Job: carry a wire feeder on top of a welding robot's elbow. Datum is the centre of the feeder's underside, x forward, z up.

The elbow's flat pad is at z = -45, with four M6 threads on a 40 mm square centred at (23,-16). The feeder has four M6 bolts on 188 × 88 mm, centred on the datum, and stands on insulating spacers 6 mm high and Ø18. Its welding terminal hangs down to z = -41, between x = 73 and 88 and y = -6 and 30, and must not touch metal. The bolts need nuts, which a spanner must reach from below.

The feeder with its hoses weighs 5 kg. In an emergency stop, count five times that. There is spatter all round.

For 1,000 robots a year we want one piece, without welding.

The feeder's spacers stand 39 mm above the pad, and the feeder reaches far beyond it on both sides. One strip of 3 mm S235 with four bends does this: a floor on the pad, two upright walls, and two wings at the feeder's feet. It is laser cut, bent, tumbled and powder coated.

The floor takes the four elbow screws, which go in from above before the feeder is fitted. The wings are open below, so the nuts can be reached.

The rear wing is the longer, with about 80 mm from wall to bolts. Half of 5 kg × 5 × 9.81 is 123 N, which bends it with 10 N m. At 106 mm wide it sees about 63 MPa, so it needs no ribs. The front wing has a notch 40 mm wide from x = 72 to its end, which leaves 2 mm at the terminal's sides and 1 mm behind it. The wings' corners are rounded by 6 mm.

The part in FreeCAD (millimetres):

```python
"""Feeder bracket."""

import FreeCAD as App
import Part
from FreeCAD import Vector

CLEAR = {3: 3.4, 4: 4.5, 5: 5.5, 6: 6.6, 8: 9, 10: 11, 12: 13.5}
SHEET = 3
BEND_R = 3
ELBOW_TOP = 96
FEEDER_PAD_HEIGHT = 6
FEEDER_AT = (92, 7, 141)
FEEDER_SIZE = (148, 184, 130)
FEEDER_FEET = (188, 88)
SADDLE_WIDTH, SADDLE_WEB, SADDLE_END, SADDLE_HOLES = 106, (-12, 58), 104, (23, -16, 40)
TERMINAL_AT, TERMINAL_SIZE = (12, -23), (14, 36, 56)  # y and z of the welding current's socket; its box hangs through a notch in the bracket


def corners(at, width, height):
    return [Vector(*at) + Vector(i * width / 2, j * height / 2, 0) for i, j in [(1, 1), (-1, 1), (-1, -1), (1, -1)]]


SADDLE_LOW, SADDLE_HIGH = ELBOW_TOP - FEEDER_AT[2], -FEEDER_PAD_HEIGHT
SADDLE_SCREWS = corners((*SADDLE_HOLES[:2], SADDLE_LOW), SADDLE_HOLES[2], SADDLE_HOLES[2])
FEEDER_BOLTS = corners((0, 0, SADDLE_HIGH - SHEET), *FEEDER_FEET)


def folded_saddle():
    """A strip bent along the (x, z) corners of its outline."""
    half = SHEET / 2
    left, right = SADDLE_WEB
    outline = [(-SADDLE_END, SADDLE_HIGH), (left + half, SADDLE_HIGH),
               (left + half, SADDLE_LOW + SHEET), (right - half, SADDLE_LOW + SHEET),
               (right - half, SADDLE_HIGH), (SADDLE_END, SADDLE_HIGH),
               (SADDLE_END, SADDLE_HIGH - SHEET), (right + half, SADDLE_HIGH - SHEET),
               (right + half, SADDLE_LOW), (left - half, SADDLE_LOW),
               (left - half, SADDLE_HIGH - SHEET), (-SADDLE_END, SADDLE_HIGH - SHEET)]
    points = [Vector(x, -SADDLE_WIDTH / 2, z) for x, z in outline]
    strip = Part.Face(Part.makePolygon(points + points[:1])).extrude(Vector(0, SADDLE_WIDTH, 0))

    # inside of the bends, then outside
    for radius, levels in [(BEND_R, (SADDLE_HIGH - SHEET, SADDLE_LOW + SHEET)),
                           (BEND_R + SHEET, (SADDLE_HIGH, SADDLE_LOW))]:
        bends = [e for e in strip.Edges
                 if abs(e.BoundBox.YLength - SADDLE_WIDTH) < 0.01
                 and e.BoundBox.XLength < 0.01 and e.BoundBox.ZLength < 0.01
                 and abs(e.CenterOfMass.x) < SADDLE_END - 1
                 and any(abs(e.CenterOfMass.z - z) < 0.01 for z in levels)]
        strip = strip.makeFillet(radius, bends)
    return strip


def saddle_notch():
    width = TERMINAL_SIZE[1] + 4
    depth = SHEET - SADDLE_HIGH
    block = Part.makeBox(width, width, depth, Vector(FEEDER_SIZE[0] / 2 - 2, TERMINAL_AT[0] - width / 2, -depth))
    return block.makeFillet(2, [e for e in block.Edges if e.BoundBox.ZLength > depth - 0.01])


saddle = folded_saddle()
ends = [e for e in saddle.Edges
        if abs(abs(e.CenterOfMass.x) - SADDLE_END) < 0.01
        and abs(e.BoundBox.ZLength - SHEET) < 0.01 and e.BoundBox.YLength < 0.01]
saddle = saddle.makeFillet(6, ends)
saddle = saddle.cut(saddle_notch())
for at in SADDLE_SCREWS + FEEDER_BOLTS:
    saddle = saddle.cut(Part.makeCylinder(CLEAR[6] / 2, SHEET, at))

result = saddle.removeSplitter()
Part.show(result)
```
